- Carries and drives one wheel of a field robot. Datum: the gearmotor's face; distances run toward the wheel.
- Gearmotor shaft: ISO 14 spline 6 × 21 × 25, teeth 4.85 mm wide, from 4 to 34 mm. It must float, not carry the wheel.
- Bearings 40 × 62 × 12 at 19 to 31 and 57 to 69 mm; a self-locking KM8 nut (M40 × 1.5, no keyway) at 5 to 14 mm clamps them through a spacer.
- Shaft seal 45 × 62 × 8 at 74 to 82 mm.
- Wheel: seat at 94 mm, 60 mm pilot, four M10 on a 100 mm circle.
- Four M6 socket screws on that same circle hold the gearmotor, behind the wheel seat. A key must reach them with the axle fitted.
- The spline runs in grease, which must stay in.
- Loads: 100 N m peak torque; 370 N weight in the plane at 63 mm; 222 N sideways at 275 mm radius.
- Mud and water. 400 a year.

The seal lip and the spline need a hard-wearing steel, so I take 42CrMo4. The finished axle weighs about 1.3 kg, while a bar that holds its 120 mm flange weighs 8.5 kg. At 400 a year a die-forged blank saves most of that cutting, and has no casting pores to open under the seal lip or in the spline. All working faces are then turned.

Diameters rise toward the wheel, 40, 45 and 120 mm, so the bearings and the seal go on from one end. The 45 mm shoulder locates the outer bearing, and the M40 thread ends in a relief.

The spline's grooves are 0.2 mm wider than the shaft's teeth, and it bears on its flanks only. At peak torque they see 100 N m / (11.5 mm × 297 mm²) = 29 MPa if all six share it. Beyond it the bore opens to 32 mm, so the broach runs out freely; a cap pressed into that bore keeps the grease in.

Side force bends the 40 mm journal at the outer bearing with 61 N m, only 16 MPa. The M10 holes go right through the 10 mm flange and let the key reach the gearmotor's screws.

The model, in build123d:

```python
"""Axle."""

from math import cos, degrees, radians, sin
from build123d import *

CREST_X, CREST_Z, CREST_R, HOLLOW_R = -200, 945, 1100, 2800
TURN_ANGLE = 16
NOSE_ANGLE = 4
S_TURN = CREST_R * radians(TURN_ANGLE)
S_FLAT = S_TURN + HOLLOW_R * radians(TURN_ANGLE - NOSE_ANGLE)
SKIN_HALF, SKIN_STEP, SKIN_T = 640, 30, 1.2
BOW = 20
BOW_DEPTH = SKIN_STEP + SKIN_T + BOW / 2
EDGE_BOW_Y, INNER_BOW_Y = SKIN_HALF - BOW / 2, 210
RIB_SCREWS, SKIN_SCREWS, WING_BOLTS = (200, 280, 400, 480, 560, 700, 800, 920), (-560, -340, -120, 100), (-500, -230, 30, 340, 660, 860)
WING_WALL = 3
WING_PROP = (18, 2)
FAIRING_Y = 780
FAIRING_DEPTH = 150
FAIRING_WALL = 3.1
STOP_AT, ISOLATOR_AT, RESET_AT, PANEL_HOLE = (-15, 610), (55, 608), (15, 487), 22.5
WHEEL_PCD = 100
WHEEL_PILOT = 60
TUBE_W, TUBE_H, TUBE_WALL = 60, 30, 3
FRAME_Y = 720
RAIL_Z = 635
POST_X = 160
SILL_Z = 185
POST_Z = (RAIL_Z + SILL_Z) / 2
BEAM_BOLTS = (590, FRAME_Y)
BEAM_SLEEVE, RAIL_SLEEVE, BOW_SLEEVE = (16, 2.5, TUBE_H - TUBE_WALL), (10, 1.5, TUBE_H - TUBE_WALL), (10, 1.5, BOW + WING_WALL)  # crush sleeves: diameter, wall, length
PILLARS = [(way * x, z) for x, z in ((POST_X, 430), (POST_X, 525), (110, RAIL_Z), (350, RAIL_Z + 6)) for way in (1, -1)]
PILLAR_L = FAIRING_Y + FAIRING_DEPTH - FAIRING_WALL - FRAME_Y - TUBE_W / 2
COVER_SCREWS = (225, 445, 535)
CANOPY_RAIL = 25
ISOLATOR_Y = 745
ARM_L = 320
ARM_SHORT = 55
ARM_DRAIN_D, ARM_DRAIN_X = 8, ARM_L - ARM_SHORT - 15
BOSS_D = 32
EYE_FLANGE_T = 12
EYE_PCD = 134
EYE_FACE = 3
HUB_FACE = 12
MOTOR_PCD = 100
HUB_BEARING = (40, 62, 12)
BEARING_Z = (19, 57)
FLANGE_Z = 94
SPLINES = 6
AXLE_SPLINE = (21.4, 25, 5.05)
SPLINE_Z = (4, 34)
BEARER_X = 200
DECK_SCREWS = (-520, -170, 170, 520)
TONGUE_SCREWS = (-100, 100)
RESISTOR_SCREWS = (182, 40)
CAMERA_SCREWS = 50
CAMERA_Y = 170
LIGHT_Y = 300
LIGHT_SCREWS = 270
JOINT_PCD = 92
OUTPUT_Z = 14
OUTPUT_PCD = 50
CARRIER_DOWEL_PCD = 38
COVER_PCD = 96
HOUSING_END = -104
COVER_Z = -108
SHIELD_Z = -111
JOINT_END = -158
DRIVER_PCD = 66
LEAD_R = 33
LEAD_HOLE = 11
SOCKET_R = 22
DOWEL_PRESS = 3.98
DIAMOND_PRESS = 4.98
SHANK_D = 25
AXLE_JOURNAL = 40.01
NIP = 0.2
ROD_PRESS = 2.98
ROD_SEAT = 9
BEARING_END = BEARING_Z[1] + HUB_BEARING[2]
AXLE = [(AXLE_SPLINE[0], SPLINE_Z[0], 1), (AXLE_JOURNAL, SPLINE_Z[0], 1), (AXLE_JOURNAL, BEARING_END), (45, BEARING_END, 0.3), (45, FLANGE_Z - 10, 1), (120, FLANGE_Z - 10, 0.5), (120, FLANGE_Z, 0.5),
        (WHEEL_PILOT - 0.1, FLANGE_Z), (WHEEL_PILOT - 0.1, FLANGE_Z + 6, 1), (32, FLANGE_Z + 6, 1), (32, SPLINE_Z[1]), (AXLE_SPLINE[0], SPLINE_Z[1])]
AXLE_RELIEF = (AXLE_JOURNAL, 37.7, BEARING_Z[0] - 4, 3)
UP, DOWN = (0, 0, 1), (0, 0, -1)
PITCH = {3: 0.5, 4: 0.7, 5: 0.8, 6: 1, 8: 1.25, 10: 1.5}
TAP_DRILL = {3: 2.5, 4: 3.3, 5: 4.2, 6: 5, 8: 6.8, 10: 8.5}
PILOT = 3.3  # for 4.2 tapping screws


def spot(at, x=0, y=0, z=0):
    return tuple((at * Pos(x, y, z)).position)


def heading(at, x=0, y=0, z=1):
    return [round(v, 6) for v in ((at * Pos(x, y, z)).position - at.position).normalized()]


def wave(s, depth=0.0, y=0.0):
    """The place s along the canopy from its crest and depth under the wings' top: x forward, z outward."""
    at = Pos(CREST_X, y, CREST_Z - CREST_R) * Rot(0, degrees(min(s, S_TURN) / CREST_R), 0) * Pos(0, 0, CREST_R)
    if s > S_TURN:
        at = at * Pos(0, 0, HOLLOW_R) * Rot(0, -degrees((min(s, S_FLAT) - S_TURN) / HOLLOW_R), 0) * Pos(0, 0, -HOLLOW_R)
    return at * Pos(max(s - S_FLAT, 0), 0, -depth)


def ring(pcd, count, start=0):
    return [(pcd / 2 * cos(radians(start + k * 360 / count)), pcd / 2 * sin(radians(start + k * 360 / count))) for k in range(count)]


def corners(length, width):
    return [(x * length / 2, y * width / 2) for x in (1, -1) for y in (1, -1)]


def plain(points, along, d, depth, **more):
    return [dict(at=list(p), along=list(along), d=d, depth=depth, **more) for p in points]


def tapped(points, along, size, depth):
    return plain(points, along, TAP_DRILL[size], depth + 4 * PITCH[size], tap=size, tap_depth=depth)


def level(points, z):
    return [(x, y, z) for x, y in points]


def through_wave(places, depth, d, length, way=DOWN):
    return [h for s in places for h in plain([spot(wave(s, depth))], heading(wave(s), *way), d, length)]


OUTPUT_SCREWS, OUTPUT_DOWELS = ring(OUTPUT_PCD, 6, 30), ring(OUTPUT_PCD, 2)
DRIVER_SCREWS = ring(DRIVER_PCD, 4, 45)
LEAD_WAYS = ring(2 * LEAD_R, 2, 90)
SHIELD_SCREWS, SHIELD_DOWEL, CARRIER_DOWELS = ring(COVER_PCD, 4, 45), ring(COVER_PCD, 1), ring(CARRIER_DOWEL_PCD, 2)
MOTOR_SCREWS, EYE_SCREWS = ring(MOTOR_PCD, 4, 45), ring(EYE_PCD, 6)  # the driver reaches the first through the axle's wheel-bolt holes
HOLES = {
    "top_rail": plain([(x, 0, TUBE_H / 2) for x in (BEARER_X, -BEARER_X)], DOWN, RAIL_SLEEVE[0] + 0.2, 8)
    + plain([(x, 0, -TUBE_H / 2) for x in (BEARER_X, -BEARER_X)], UP, 6.6, 6),
    "post": plain([(z - POST_Z, -TUBE_W / 2, 0) for z in COVER_SCREWS], (0, 1, 0), PILOT, 6),
    "cross_beam": plain([(way * y, 0, TUBE_H / 2) for y in BEAM_BOLTS for way in (1, -1)], DOWN, BEAM_SLEEVE[0] + 0.25, 10)
    + plain([(way * y, 0, -TUBE_H / 2) for y in BEAM_BOLTS for way in (1, -1)], UP, 11, 8)
    + plain([(y, TUBE_W / 2, 0) for y in (ISOLATOR_Y, -ISOLATOR_Y)], (0, -1, 0), 9, 8)
    + plain([(y, -TUBE_W / 2, 0) for y in (ISOLATOR_Y, -ISOLATOR_Y)], (0, 1, 0), 20, 10)
    + plain([(y, TUBE_W / 2, 0) for y in TONGUE_SCREWS], (0, -1, 0), PILOT, 6)
    + plain(level([(way * CAMERA_SCREWS / 2, 0) for way in (1, -1)] + corners(*RESISTOR_SCREWS), TUBE_H / 2), DOWN, PILOT, 6),
    "deck_bearer": plain([(y, TUBE_W / 2, 0) for y in (FRAME_Y, -FRAME_Y)], (0, -1, 0), 13, 8)
    + plain([(y, -TUBE_W / 2, 0) for y in (FRAME_Y, -FRAME_Y)], (0, 1, 0), 6.6, 6)
    + plain([(y, TUBE_W / 2, 0) for y in DECK_SCREWS], (0, -1, 0), PILOT, 5)
    + plain([(side * y + way * pitch / 2, -TUBE_W / 2, 0) for y, pitch in ((CAMERA_Y, CAMERA_SCREWS), (LIGHT_Y, LIGHT_SCREWS)) for side in (1, -1) for way in (1, -1)], (0, 1, 0), PILOT, 5),
    "arm_tube": plain([(0, 0, TUBE_H / 2)], DOWN, BOSS_D, TUBE_H + 12),
    "arm_drains": [h for way in (1, -1) for h in plain([(ARM_DRAIN_X, way * TUBE_W / 2, 0)], (0, -way, 0), ARM_DRAIN_D, 6)],
    "pillar": tapped([(0, 0, PILLAR_L)], DOWN, 6, 15),
    "hub_housing": plain(level(MOTOR_SCREWS + EYE_SCREWS, HUB_FACE), DOWN, 6.6, HUB_FACE + 2),
    "eye_ring": tapped(level(EYE_SCREWS, EYE_FACE), DOWN, 6, EYE_FLANGE_T + 2),
    "axle": tapped(level(ring(WHEEL_PCD, 4, 45), FLANGE_Z), DOWN, 10, 14),
    "joint_housing": tapped(level(ring(JOINT_PCD, 6, 30), -10 - NIP), DOWN, 4, 10) + tapped(level(SHIELD_SCREWS, HOUSING_END), UP, 4, 10)
    + plain(level(SHIELD_DOWEL, HOUSING_END), UP, 2.8, 7, ream=2.98),
    "joint_cap": plain(level(ring(JOINT_PCD, 6, 30), 0), DOWN, 4.5, 13, countersink=9.4) + tapped(level(ring(JOINT_PCD, 6), 0), DOWN, 5, 12),
    "output_hub": tapped(level(OUTPUT_SCREWS, OUTPUT_Z), DOWN, 5, 12) + plain(level(OUTPUT_DOWELS, OUTPUT_Z), DOWN, 3.8, 9, ream=DOWEL_PRESS)
    + plain(level(CARRIER_DOWELS[:1], NIP - 26), UP, 3.8, 9, ream=DOWEL_PRESS) + plain(level(CARRIER_DOWELS[1:], NIP - 26), UP, 4.8, 9, ream=DIAMOND_PRESS),
    "rod_seat": plain([(0, 0, NIP - 26)], UP, 2.8, ROD_SEAT + 1, ream=ROD_PRESS),
    "motor_shield": tapped(level(DRIVER_SCREWS, SHIELD_Z), UP, 3, 11) + plain(level(LEAD_WAYS, SHIELD_Z), UP, LEAD_HOLE, 15)
    + plain(level(SHIELD_SCREWS, HOUSING_END), DOWN, 4.5, 6) + plain(level(SHIELD_DOWEL, HOUSING_END), DOWN, 3.3, 6),
    "joint_cover": plain([(-SOCKET_R, 0, JOINT_END)], UP, 14.5, 14, tap=16, tap_depth=9, pitch=1.5) + plain(level(SHIELD_SCREWS, COVER_Z), DOWN, 4.5, 7),
    "buffer_pin": tapped([(0, 0, 0)], UP, 8, 13),
    "spring_post": tapped([(0, 0, 0)], UP, 6, 13),
    "hoe_shank": plain([(0, SHANK_D / 2, 0)], (0, -1, 0), 4.1, SHANK_D + 2),
    "spring_pin": tapped([(0, 0, 0)], UP, 5, 10),
    "antenna_stud": tapped([(0, 0, 0)], UP, 6, 12),
    "canopy_rail": plain([(y, 0, CANOPY_RAIL / 2) for y in (ISOLATOR_Y, -ISOLATOR_Y)], DOWN, 14, 7)
    + plain([(y, 0, -CANOPY_RAIL / 2) for y in (ISOLATOR_Y, -ISOLATOR_Y)], UP, 8.5, 6)
    + plain([(way * y, 0, CANOPY_RAIL / 2) for y in (INNER_BOW_Y, EDGE_BOW_Y) for way in (1, -1)], DOWN, 4, 5),
    "edge_bow": through_wave(RIB_SCREWS, SKIN_STEP + SKIN_T, 4.5, 5) + through_wave(RIB_SCREWS, BOW_DEPTH + BOW / 2, 9, 5, UP)
    + through_wave(SKIN_SCREWS, SKIN_STEP + SKIN_T, PILOT, 5) + plain([spot(wave(s, BOW_DEPTH, -BOW / 2)) for s in WING_BOLTS], (0, 1, 0), BOW_SLEEVE[0] + 0.3, BOW + 3),
    "wing_prop": plain([(-WING_PROP[0] / 2, 0, 12)], (1, 0, 0), 3, 4),  # vent
    "rib": through_wave(RIB_SCREWS, SKIN_STEP, PILOT, 5, UP),
    "side_fairing": plain(level(PILLARS, FAIRING_DEPTH), DOWN, 9, 8) + plain(level([STOP_AT, ISOLATOR_AT, RESET_AT], FAIRING_DEPTH), DOWN, PANEL_HOLE, 12),
}


def drill(holes):
    """Cuts a table of holes in the open part: each with its point, threads at their major diameter."""
    tools = []
    for h in holes:
        mouth, r = Plane(h["at"], z_dir=h["along"]), h.get("ream", h["d"]) / 2
        tools += [Solid.make_cylinder(r, h["depth"] + 0.5, mouth.offset(-0.5)), Solid.make_cone(h["d"] / 2, 0, 0.3 * h["d"], mouth.offset(h["depth"]))]
        if "tap" in h:
            tools.append(Solid.make_cylinder(h["tap"] / 2, h["tap_depth"], mouth))
        if "countersink" in h:
            tools.append(Solid.make_cone(h["countersink"] / 2, 0, h["countersink"] / 2, mouth))
    for tool in tools:
        add(tool, mode=Mode.SUBTRACT)


def outline(section):
    """A half section as (radius, z) corners, with its chamfers cut."""
    points, out = [Vector(p[0] / 2, p[1]) for p in section], []
    for k, (p, row) in enumerate(zip(points, section)):
        ends = [p + (q - p).normalized() * row[2] for q in (points[k - 1], points[(k + 1) % len(points)])] if len(row) > 2 else [p]
        out += [(round(e.X, 4), round(e.Y, 4)) for e in ends]
    return out


def half_section(section, *grooves):
    with BuildSketch(Plane.XZ) as sketch:
        with BuildLine():
            Polyline(*outline(section), close=True)
        make_face()
        for mouth, floor, z, width in grooves:
            with Locations(((mouth + floor) / 4, z + width / 2)):
                Rectangle(abs(mouth - floor) / 2, width, mode=Mode.SUBTRACT)
    return sketch.sketch


def spline_teeth(major, width):
    with BuildSketch(Plane.XY.offset(SPLINE_Z[0])) as sketch:
        with PolarLocations(0, SPLINES // 2, angular_range=180):
            Rectangle(major, width)
    return sketch.sketch


with BuildPart() as part:
    revolve(half_section(AXLE, AXLE_RELIEF), Axis.Z)
    extrude(spline_teeth(*AXLE_SPLINE[1:]), amount=SPLINE_Z[1], mode=Mode.SUBTRACT)
    drill(HOLES["axle"])

result = part.part
```
